- Stand of a press-loading manipulator: carries the column and houses the lift motor. 300 a year.
- Datum: column axis; z = 0 at the feet's seats.
- Feet: M16 studs with locknuts at x ±236, y ±179.
- Column: a 165 mm tube passes up through the top. Its 228 mm flange bolts from below against z = 71: eight M12 on a 200 mm circle, 8 mm dowel at y 100.
- Motor: 80 mm square, axis at x -175, z 43 to 182. A countersunk M5 screw through the -x wall, at y 0, z 38, tensions its belt.
- End faces at x ±252, z 136. At -x: opening 100 x 56, M5 on 120 x 58. At +x, y -74: opening 104 x 72, M5 on 134 x 94; M14 x 1 air inlet at y 50, z 115.
- Top at z = 195: 50 mm cable opening at x 192, M5 on 44 x 44; two M10 for a transport brace at y ±162.
- Underneath: a sheet cover against z = 6, on eight M5 at x ±60 and ±165, y ±185.
- Four M12 hoist rings.
- Loads: 175 kg machine; 240 N m of twist, and 1.7 kN m if the arm runs unbraked into its end stop; 220 N m of tilt at rest, and about 600 N m at the feet in a fast swing; 600 N lifting one foot.
- Oily press shop.

The base needs a closed top, a deep column seat, thick feet and many threaded bosses. At 300 a year a grey-iron sand casting gives all of these in one piece, for one pattern and one core box.

It is 514 x 404 x 195 mm, with 12 mm walls, a 10 mm deck and 1° of draft. The deck's underside is at z = 185, which clears the motor by 3 mm. The column bolts to a ring-shaped boss that hangs from the deck, and six ribs, 56 mm deep, carry its tilt out to the walls.

Above 38 mm the corners are notched by 41 x 46 mm. This leaves solid ledges for the M16 threads, and upright faces for the hoist rings. The rim underneath is relieved by 6 mm between four corner pads. Of the outer walls, only the seats at the two ends and under the hoist rings are milled flat; the rest stays as cast. On the bare casting a ring would bear on high spots, and on the notch's fillet, which begins 14 mm from the thread's axis. So each of the four M12 holes has a spot face 40 mm wide and 1 mm deep, square to its thread.

The model, in CadQuery:

```python
"""Base. Its z = 0 is at the feet's seats; the constants that end in _Z are heights over the floor, which lies BASE_Z lower."""

from math import cos, radians, sin, tan
import cadquery as cq

BASE_Z, BASE_L, BASE_W, BASE_H, DRAFT = 115, 514, 404, 195, 1
NOTCH_L, NOTCH_W, LEDGE_H = 41, 46, 38
PAD_L, PAD_W, PAD_H = 80, 58, 6
WALL, DECK, RIB_T, RIB_H, RIB_ANGLES = 12, 10, 10, 60, (35, 90, 145, 215, 270, 325)
FOOT_X = 236
FOOT_Y = 179
TIE_Y = 162
HOIST_Y, HOIST_Z, HOIST_BOSS = 176, 280, (36, 15)  # four side-pull hoist rings go into the corner notches
HOIST_SEAT = (40, 1)  # diameter and depth of the spot face under each ring
BELLY_XS, BELLY_Y = (-165, -60, 60, 165), 185
SIDE_X, SIDE_Z = 252, 251  # machined faces of the end walls, and the height of what they carry
SIDE_COVER, SIDE_WINDOW, SIDE_SCREWS = (140, 78, 2), (100, 56), (120, 58)
SOCKET_PLATE, SOCKET_PLATE_Y, SOCKET_WINDOW, SOCKET_SCREWS = (148, 110, 15), -74, (104, 72), (134, 94)
AIR_Y, AIR_Z, SOCKET_WALL = 50, 230, 18
WINDOW_R = 10
SEAT_R = 40
HOSE_X = 192
HOSE_WINDOW = 50
SLEEVE_D = 165
COLUMN_Z = 158
COLUMN_T = 10
COLUMN_D = 228
COLUMN_BOLT_R = 100
SLEEVE_FLANGE_T = 18
MOTOR_PLATE_T = 10
SLEEVE_Z = COLUMN_Z + COLUMN_T
BOSS_H = SLEEVE_Z + SLEEVE_FLANGE_T - BASE_Z
TENSION_Z = COLUMN_Z - MOTOR_PLATE_T / 2
UP = (0, 0, 1)
DOWN = (0, 0, -1)
RIGHT = (1, 0, 0)
LEFT = (-1, 0, 0)
PITCH = {5: 0.8, 10: 1.5, 12: 1.75, 14: 1, 16: 2}
CLEARANCE = {5: 5.5}


class Holes:
    """Like holes in one face. way: the face's normal; sink: a countersink's diameter."""

    def __init__(self, use, way, spots, d, depth, kind="drill", blind=False, sink=0):
        self.use, self.way, self.spots = use, way, spots
        self.d, self.depth = d, depth
        self.kind, self.blind, self.sink = kind, blind, sink

    @property
    def pitch(self):
        return PITCH[self.d] if self.kind == "tap" else 0

    @property
    def pilot(self):
        return {"tap": round(self.d - self.pitch, 1), "ream": round(self.d - 0.1, 1)}.get(self.kind, self.d)

    @property
    def pilot_depth(self):
        return self.depth + self.blind * {"tap": 2 * self.pitch, "ream": 1}.get(self.kind, 0)


def tapped(use, way, spots, m, depth, blind=True):
    return Holes(use, way, spots, m, depth, "tap", blind)


def reamed(use, way, spots, d, depth, blind=True):
    return Holes(use, way, spots, d, depth, "ream", blind)


def clear(use, way, spots, m, depth, sink=False):
    return Holes(use, way, spots, CLEARANCE[m], depth, sink=round(2.24 * m + 0.1, 1) * sink)


def table(*holes):
    return {h.use: h for h in holes}


def polar(r, angles, z, x=0, y=0):
    return [(x + r * cos(radians(a)), y + r * sin(radians(a)), z) for a in angles]


def ring(r, count, z, start=0):
    return polar(r, [start + k * 360 / count for k in range(count)], z)


def grid(size, z, x=0, y=0):
    return [(x + i * size[0] / 2, y + j * size[1] / 2, z) for i, j in ((-1, -1), (1, -1), (1, 1), (-1, 1))]


def level(spots, z):
    return [(x, y, z) for x, y, _ in spots]


def drill(body, *groups):
    tools = []
    for h in groups:
        inward = cq.Vector(*h.way) * -1
        for spot in h.spots:
            start = cq.Vector(*spot)
            tools.append(cq.Solid.makeCylinder(h.d / 2, h.depth, start, inward))
            if h.pilot_depth > h.depth:
                tools.append(cq.Solid.makeCylinder(h.pilot / 2, h.pilot_depth, start, inward))
            if h.sink:
                tools.append(cq.Solid.makeCone(h.sink / 2, h.d / 2 - 0.2, (h.sink - h.d) / 2 + 0.2, start, inward))
    return body.newObject([body.val().cut(*tools).clean()])


def block(xs, ys, zs, r=0):
    """A box between these limits, its upright edges rounded by r."""
    box = (
        cq.Workplane("XY", origin=(sum(xs) / 2, sum(ys) / 2, zs[0]))
        .rect(xs[1] - xs[0], ys[1] - ys[0])
        .extrude(zs[1] - zs[0])
    )
    return box.edges("|Z").fillet(r) if r else box


def about(size, middle=0):
    return (middle - size / 2, middle + size / 2)


def rounded(length, width, r):
    return cq.Sketch().rect(length, width).vertices().fillet(r)


def end_wall(side, y, z):
    """The plane on a machined end wall of the base, in the base's coordinates: u level, v up."""
    return cq.Plane((side * SIDE_X, y, z - BASE_Z), (0, side, 0), (side, 0, 0))


SIDE_PLANE, SOCKET_PLANE = end_wall(-1, 0, SIDE_Z), end_wall(1, SOCKET_PLATE_Y, SIDE_Z)
END_SEATS = [  # flats milled down the end walls: side, from and to in y, lower edge
    (-1, about(SIDE_COVER[0]), SIDE_Z - BASE_Z - SIDE_COVER[1] / 2 - 1),
    (1, (SOCKET_PLATE_Y - SOCKET_PLATE[0] / 2, AIR_Y + 12), SIDE_Z - BASE_Z - SOCKET_PLATE[1] / 2 - 1),
]
DECK_HOLE = SLEEVE_D + 1
COLUMN_BOLTS, COLUMN_DOWEL = ring(COLUMN_BOLT_R, 8, 0, 22.5), [(0, COLUMN_BOLT_R, 0)]
HOSE_SCREWS = grid((44, 44), 0)
BELLY_SCREWS = [(x, side * BELLY_Y, 0) for side in (-1, 1) for x in BELLY_XS]
LEAN = tan(radians(DRAFT))
HOIST_X = BASE_L / 2 - NOTCH_L - LEAN * (HOIST_Z - BASE_Z)
HOIST_HOLES = [
    tapped(
        "hoist rings",
        (side * cos(radians(DRAFT)), 0, sin(radians(DRAFT))),
        [(side * (HOIST_X - HOIST_SEAT[1]), y, HOIST_Z - BASE_Z) for y in about(2 * HOIST_Y)],
        12,
        22,
    )
    for side in (-1, 1)
]
BASE_HOLES = table(
    tapped("feet", DOWN, grid((2 * FOOT_X, 2 * FOOT_Y), 0), 16, LEDGE_H, blind=False),
    tapped("column bolts", DOWN, level(COLUMN_BOLTS, BOSS_H), 12, 26),
    reamed("column dowel", DOWN, level(COLUMN_DOWEL, BOSS_H), 8, 14),
    tapped("belly cover", DOWN, level(BELLY_SCREWS, PAD_H), 5, 13),
    tapped("transport brace", UP, [(0, side * TIE_Y, BASE_H) for side in (-1, 1)], 10, 18),  # too small for the hoist rings, which don't belong here
    clear("belt tension screw", LEFT, [(LEAN * (TENSION_Z - 6 - BASE_Z) - BASE_L / 2, 0, TENSION_Z - BASE_Z)], 5, WALL + 1, sink=True),
    tapped("hose plate", UP, [(HOSE_X + x, y, BASE_H) for x, y, _ in HOSE_SCREWS], 5, DECK, blind=False),
    tapped("side cover", LEFT, [SIDE_PLANE.toWorldCoords(p).toTuple() for p in grid(SIDE_SCREWS, 0)], 5, WALL - 1, blind=False),
    tapped("socket plate", RIGHT, [SOCKET_PLANE.toWorldCoords(p).toTuple() for p in grid(SOCKET_SCREWS, 0)], 5, WALL + 1),
    tapped("air inlet", RIGHT, [(SIDE_X, AIR_Y, AIR_Z - BASE_Z)], 14, WALL, blind=False),
)


def notched(inset, outer_r, inner_r):
    """The base's plan above the ledges, this far inside the walls."""
    x, y = BASE_L / 2 - inset, BASE_W / 2 - inset
    u, v = x - NOTCH_L + 1, y - NOTCH_W + 1
    return (
        cq.Sketch()
        .rect(2 * x, 2 * y)
        .push([(-x, -y), (x, -y), (x, y), (-x, y)])
        .rect(2 * NOTCH_L, 2 * NOTCH_W, mode="s")
        .reset()
        .vertices(">X or <X or >Y or <Y")
        .fillet(outer_r)
        .reset()
        .vertices(cq.selectors.BoxSelector((-u, -v, -1), (u, v, 1)))
        .fillet(inner_r)
        .reset()
    )


def base_outside():
    ledges = cq.Workplane("XY").placeSketch(rounded(BASE_L, BASE_W, 3)).extrude(LEDGE_H, taper=DRAFT)
    return ledges.union(cq.Workplane("XY").placeSketch(notched(0, 5, 6)).extrude(BASE_H, taper=DRAFT))


def base_hollow():
    """The room in the casting, round the column's boss, six ribs and the bosses for screws"""
    roof = BASE_H - DECK
    hollow = (
        cq.Workplane("XY")
        .placeSketch(notched(WALL, 10, 10))
        .extrude(roof, taper=DRAFT)
        .faces(">Z")
        .edges()
        .fillet(4)
    )
    for x, y, _ in BELLY_SCREWS:
        spot = (x, y / BELLY_Y * (BELLY_Y + 5), roof)
        hollow = hollow.cut(cq.Workplane("YX", origin=spot).slot2D(36, 26).extrude(roof, taper=DRAFT))
    for spots, d, low in (([(0, 0, 0)], COLUMN_D, BOSS_H), (BASE_HOLES["transport brace"].spots, 32, roof - RIB_H)):
        for spot in level(spots, low):
            hollow = hollow.cut(
                cq.Solid.makeCone(d / 2, d / 2 + LEAN * (roof - low), roof - low, cq.Vector(*spot), cq.Vector(*UP))
            )
    depth, margin = HOIST_BOSS
    for spot in grid((2 * HOIST_X - depth, 2 * HOIST_Y + margin), roof):
        hollow = hollow.cut(
            cq.Workplane("YX", origin=spot)
            .placeSketch(rounded(3 * margin, depth + 10, 6))
            .extrude(roof - (HOIST_Z - BASE_Z - margin), taper=DRAFT)
        )
    tip, root, low = RIB_T / 2, RIB_T / 2 + 1.5 * LEAN * RIB_H, roof - RIB_H + 4
    section = (
        cq.Sketch()
        .polygon([(-tip, low), (tip, low), (root, roof + 4), (-root, roof + 4), (-tip, low)])
        .vertices("<Y")
        .fillet(3)
    )
    rib = cq.Workplane("XZ", origin=(0, BASE_L / 2, 0)).placeSketch(section).extrude(BASE_L)
    for angle in RIB_ANGLES[:3]:
        hollow = hollow.cut(rib.rotate((0, 0, 0), (0, 0, 1), angle - 90))
    hollow = hollow.cut(
        block((SIDE_X - SOCKET_WALL, SIDE_X + 10), about(SOCKET_PLATE[0] + 4, SOCKET_PLATE_Y), (END_SEATS[1][2], roof), 5)
    )
    return hollow.union(
        cq.Workplane(
            obj=cq.Solid.makeCone(
                SLEEVE_D / 2 + 6, SLEEVE_D / 2 + 4, roof - BOSS_H, cq.Vector(0, 0, BOSS_H), cq.Vector(*UP)
            )
        )
    )


def end_window(plane, size):
    return (
        cq.Workplane(plane)
        .workplane(offset=5)
        .rect(*size)
        .extrude(-SOCKET_WALL - 6)
        .edges("|X")
        .fillet(WINDOW_R)
    )


def make_base():
    base = base_outside().cut(base_hollow())
    # the rim, relieved between the four pads
    base = base.cut(block(about(BASE_L), about(BASE_W - 2 * PAD_W), (0, PAD_H)))
    base = base.cut(block(about(BASE_L - 2 * PAD_L), about(BASE_W), (0, PAD_H)))
    base = base.cut(
        cq.Workplane("XY", origin=(0, 0, BASE_H - DECK))
        .circle(DECK_HOLE / 2)
        .moveTo(HOSE_X, 0)
        .circle(HOSE_WINDOW / 2)
        .extrude(DECK)
    )
    base = base.cut(end_window(SIDE_PLANE, SIDE_WINDOW)).cut(end_window(SOCKET_PLANE, SOCKET_WINDOW))
    for side, (y0, y1), low in END_SEATS:
        base = base.cut(
            block(about(3 * SEAT_R, side * (SIDE_X + 1.5 * SEAT_R)), (y0 - SEAT_R, y1 + SEAT_R), (low, BASE_H), SEAT_R)
        )
    for h in HOIST_HOLES:  # their spot faces, cut from outside, as they run into the notches' fillets
        for spot in h.spots:
            base = base.cut(cq.Solid.makeCylinder(HOIST_SEAT[0] / 2, 5, cq.Vector(*spot), cq.Vector(*h.way)))
    return drill(base, *BASE_HOLES.values(), *HOIST_HOLES)


result = make_base()
```
